Seen from the side, a small model car's wheel should pass for a road car's bright, dished alloy wheel with dark gaps between its spokes, and this purely decorative piece gives it that look, 6,000 times a year. It is glued into a black plastic drum: with z outward from the tyre's inner side, the drum has a flat web at z = 15 mm, a 34.4 mm bore above it, a 37 mm rim ending at z = 17.6, and in its centre a D-shaped socket 4.7 mm across, 4.2 over the flat and 3.2 deep. The tyre's 36.2 mm bore grips round the outside up to z = 19, so nothing may scar or stick out there.

A bright metal look at little weight means chromed plastic, so I mould it in plating-grade ABS and mask the glued surfaces from the chrome.

Five split spokes run from a central nave to the lip. Each half is 1.1 mm wide at the lip's height and broadens by 3° a side toward the back, so the mould releases from the visible side. The windows go right through outside the nave and show the black drum. Five small mock nuts stand on the nave.

The lip rests on the drum's rim, and a skirt with 0.1 mm of play centres it. A D-shaped peg, 4.5 mm across and 2.6 long, sets the angle. The peg is cored to a 1 mm wall, because a solid one would sink the chromed surface above it.

The plastic enters through the peg's end. The socket is 0.6 mm deeper than the peg, so the gate's scar is hidden there and the lip under the tyre stays clean.

The part in build123d (millimetres):

```python
"""Spoke face."""

from math import cos, radians, sin
from build123d import *

CUT = Mode.SUBTRACT
LEAD_IN = 0.3
TYRE_W = 19
RIM_D = 37
BARREL_WALL = 1.3
LIP_T = 1.4
WEB_Z = 13.5
WEB_T = 1.5
PEG_D = 4.5
PEG_FLAT = 4
PEG_L = 2.6
PEG_WALL = 1
SPOKES = 5
DRAFT = 1
FACE_BORE, FACE_STEP_D, FACE_STEP_Z = 32.8, 31, 16.5
SKIRT_Z, SKIRT_PLAY, SPOKE_UNDER_Z = 15.5, 0.1, 16.3
DISH = [(2.5, 16.8), (9.5, 18.6), (16.6, 18.7)]  # radius and height of the spokes' tops
SPOKE_T, SPOKE_DRAFT, SPLIT_FROM, SPLIT_W = 1.1, 3, 3.6, (1.8, 2.8)
NAVE_R, NAVE_T, POCKET_R = 8, 1.3, 1.6
MOCK_NUT_RADIUS, MOCK_NUT_AF, MOCK_NUT_H = 6.5, 1.6, 1.1
FACE_Z = WEB_Z + WEB_T


def polar(radius, angle):
    return radius * cos(radians(angle)), radius * sin(radians(angle))


def d_outline(diameter, over_flat):
    """A circle with a flat on its +x side."""
    with BuildSketch() as outline:
        Circle(diameter / 2)
        with Locations((over_flat - diameter / 2, 0)):
            Rectangle(diameter, diameter, align=(Align.MIN, Align.CENTER), mode=CUT)
    return outline.sketch


def face_underside():
    """Radius and height along the spoke face's hidden side, from the middle to the lip."""
    skirt, seat = RIM_D / 2 - BARREL_WALL - SKIRT_PLAY, TYRE_W - LIP_T
    nave = [(0, FACE_Z), (NAVE_R, FACE_Z), (NAVE_R + 3, SPOKE_UNDER_Z), (FACE_STEP_D / 2 - 1, SPOKE_UNDER_Z)]
    return [*nave, (FACE_STEP_D / 2 - LEAD_IN, SKIRT_Z), (skirt - LEAD_IN, SKIRT_Z), (skirt, SKIRT_Z + LEAD_IN), (skirt, seat), (RIM_D / 2, seat)]


def spoke_gaps():
    """Outlines, at the height of the lip, of the split in the spoke on +x and of the window half a pitch further on."""
    reach, (near, far) = RIM_D / 2, SPLIT_W
    with BuildSketch() as split_gap:
        Polygon((SPLIT_FROM, -near / 2), (reach, -far / 2), (reach, far / 2), (SPLIT_FROM, near / 2), align=None)
        with Locations((SPLIT_FROM, 0)):
            Circle(near / 2)
    with BuildSketch() as window:
        Polygon((0, 0), polar(2 * reach, 0), polar(2 * reach, 360 / SPOKES), align=None)
        with PolarLocations(0, 2, angular_range=360 / SPOKES, endpoint=True):
            flare = (far - near) / 2 / (reach - SPLIT_FROM)
            sides = [(x, near / 2 + SPOKE_T + flare * (x - SPLIT_FROM)) for x in (0, 2 * reach)]
            Polygon(*[(x, -y) for x, y in sides], *sides[::-1], align=None, mode=CUT)
        fillet(window.vertices().sort_by_distance((0, 0, 0))[0], POCKET_R)
    return split_gap.sketch, window.sketch


def spoke_gap(outline, floor):
    """What that outline takes out of the face: down through it, out to the stepped ring, and above floor's (radius, height) points."""
    with BuildPart() as gap:
        extrude(outline, amount=TYRE_W - FACE_Z + 0.5, taper=SPOKE_DRAFT)
        mirror(about=Plane.XY.offset(TYRE_W / 2), mode=Mode.REPLACE)
        with BuildSketch(Plane.YZ):
            step = [(FACE_STEP_D / 2 - 0.2, FACE_Z - 1), (FACE_STEP_D / 2, FACE_STEP_Z), (FACE_BORE / 2 - LEAD_IN, FACE_STEP_Z), (FACE_BORE / 2, TYRE_W + 1)]
            Polygon(*floor, *step, (0, TYRE_W + 1), align=None)
        revolve(axis=Axis.Z, mode=Mode.INTERSECT)
    return gap.part


split_outline, window_outline = spoke_gaps()
top, lip, shelf = TYRE_W, RIM_D / 2, FACE_Z + NAVE_T
split_gap = spoke_gap(split_outline, [(0, FACE_Z - 1)])
window = spoke_gap(window_outline, [(0, shelf), (NAVE_R, shelf), (NAVE_R + LEAD_IN, FACE_Z - 1)])
with BuildPart() as face:
    with BuildSketch(Plane.XZ):
        with BuildLine():
            Polyline((0, DISH[0][1]), *face_underside(), (lip - 0.1, top - 0.5))
            ThreePointArc((lip - 0.1, top - 0.5), (lip - 0.8, top), DISH[-1])
            ThreePointArc(*DISH)
            Line(DISH[0], (0, DISH[0][1]))
        make_face()
    revolve(axis=Axis.Z)
    with PolarLocations(0, SPOKES):
        add(window, mode=CUT)
        add(split_gap, mode=CUT)
    with BuildSketch(Plane.XY.offset(shelf)):
        with PolarLocations(MOCK_NUT_RADIUS, SPOKES, start_angle=180 / SPOKES):
            RegularPolygon(MOCK_NUT_AF / 2, 6, major_radius=False)
    extrude(amount=MOCK_NUT_H, taper=SPOKE_DRAFT)
    extrude(Plane.XY.offset(FACE_Z) * d_outline(PEG_D, PEG_FLAT), amount=-PEG_L, taper=DRAFT)
    core = d_outline(PEG_D - 2 * PEG_WALL, PEG_FLAT - 2 * PEG_WALL)
    extrude(Plane.XY.offset(FACE_Z - PEG_L) * core, amount=DISH[0][1] - NAVE_T - FACE_Z + PEG_L, taper=DRAFT / 2, mode=CUT)

result = face.part
```
